- Turns a crank shaft's rotation into a 3 mm stroke of a toy's walking strip. One sits on each end of the shaft.
- Datum: the shaft's axis and its end shoulder.
- The shaft end beyond the shoulder is 2.02 mm in diameter and 2.2 mm long, with a flat 0.7 mm from the axis.
- The strip is 1.0 mm thick, has a 3.2 mm hole, and lies from 4.8 to 5.8 mm beyond the shoulder. It must turn freely and be removable.
- Retaining clip to DIN 6799, size 2.3, 0.6 mm thick.
- Worst torque 7.4 N mm, about 3 turns a second, oiled, out of reach.
- Keep within a radius of 7 mm of the shaft's axis; a pivot end stands beside it.
- Quantity: 4,000 a year.

A 3 mm stroke asks for a throw of 1.5 mm. Body, pin and clip groove share one axis and are turned from free-cutting bar in one go. Only the bore for the shaft is off centre.

That bore can't go through: it lies from 0.5 to 2.5 mm off the pin's axis, and would cut into the 3 mm pin. So it is blind, drilled and then broached to a D 2.4 mm deep. The 1.65 mm pilot runs on to 3.4 mm to take the broach's chips, and leaves a 0.8 mm floor at its point. The 2.02 mm shaft is pressed into the 2.0 mm bore, and the flat sets the angle.

The body is 7 mm across, which keeps 1 mm of wall outside the bore and sweeps a 5 mm radius. It is 4.7 mm long. The pin's 1.2 mm journal then gives the strip 0.1 mm on each side before the clip. Square to the throw, the worst torque loads the pin with 7.4/1.5 = 5 N; a strip that jams near the end of its stroke can load it more.

The model, in CadQuery:

```python
"""Eccentric. About its pin, which has a groove for the clip. The blind bore beside it is drilled and then broached to a D."""

import math

import cadquery as cq

PLATE = 0.5
CASE_IN = 6
END_FLOAT = 0.1
THROW, ECCENTRIC_D, JOURNAL_D, JOURNAL_END = 1.5, 7, 3, 0.8
CRANK_BORE = 2
CRANK_FLAT = 0.7
CRANK_SEAT = 2.2
CLIP_GROOVE = 2.3
CLIP_T = 0.6
STRIP_X = 12
STRIP_T = 1
CASE_OUT = CASE_IN + PLATE
ECCENTRIC_X = CASE_OUT + 2 * END_FLOAT
ECCENTRIC_BODY, JOURNAL_L = STRIP_X - STRIP_T / 2 - END_FLOAT - ECCENTRIC_X, STRIP_T + 2 * END_FLOAT


def turned(profile):
    """A round piece from its half section (radius, z)."""
    return cq.Workplane("XZ").polyline(profile).close().revolve(360, (0, 0, 0), (0, 1, 0))


BORE_DEEP, BORE_PILOT, PILOT_DEEP = CRANK_SEAT + 0.2, 1.65, 3.4  # the pilot runs on past the bore, to take the broach's chips


def eccentric_profile():
    body, journal, groove = ECCENTRIC_D / 2, JOURNAL_D / 2, CLIP_GROOVE / 2
    low = ECCENTRIC_BODY + JOURNAL_L
    high = low + CLIP_T + 0.05
    top = high + JOURNAL_END
    return [(0, 0), (body, 0), (body, ECCENTRIC_BODY), (journal, ECCENTRIC_BODY), (journal, low), (groove, low), (groove, high), (journal, high), (journal, top - 0.3), (journal - 0.3, top), (0, top)]


def crank_bore():
    radius = CRANK_BORE / 2
    half_flat = math.sqrt(radius**2 - CRANK_FLAT**2)
    return (
        cq.Workplane("XY")
        .moveTo(-half_flat, CRANK_FLAT)
        .threePointArc((0, -radius), (half_flat, CRANK_FLAT))
        .close()
        .extrude(BORE_DEEP)
    )


PILOT_AT = (-THROW, (CRANK_FLAT - CRANK_BORE / 2) / 2, 0)

pilot = turned([(0, 0), (BORE_PILOT / 2, 0), (BORE_PILOT / 2, PILOT_DEEP), (0, PILOT_DEEP + 0.3 * BORE_PILOT)])

result = (
    turned(eccentric_profile())
    .cut(pilot.translate(PILOT_AT))
    .cut(crank_bore().translate((-THROW, 0, 0)))
)
```
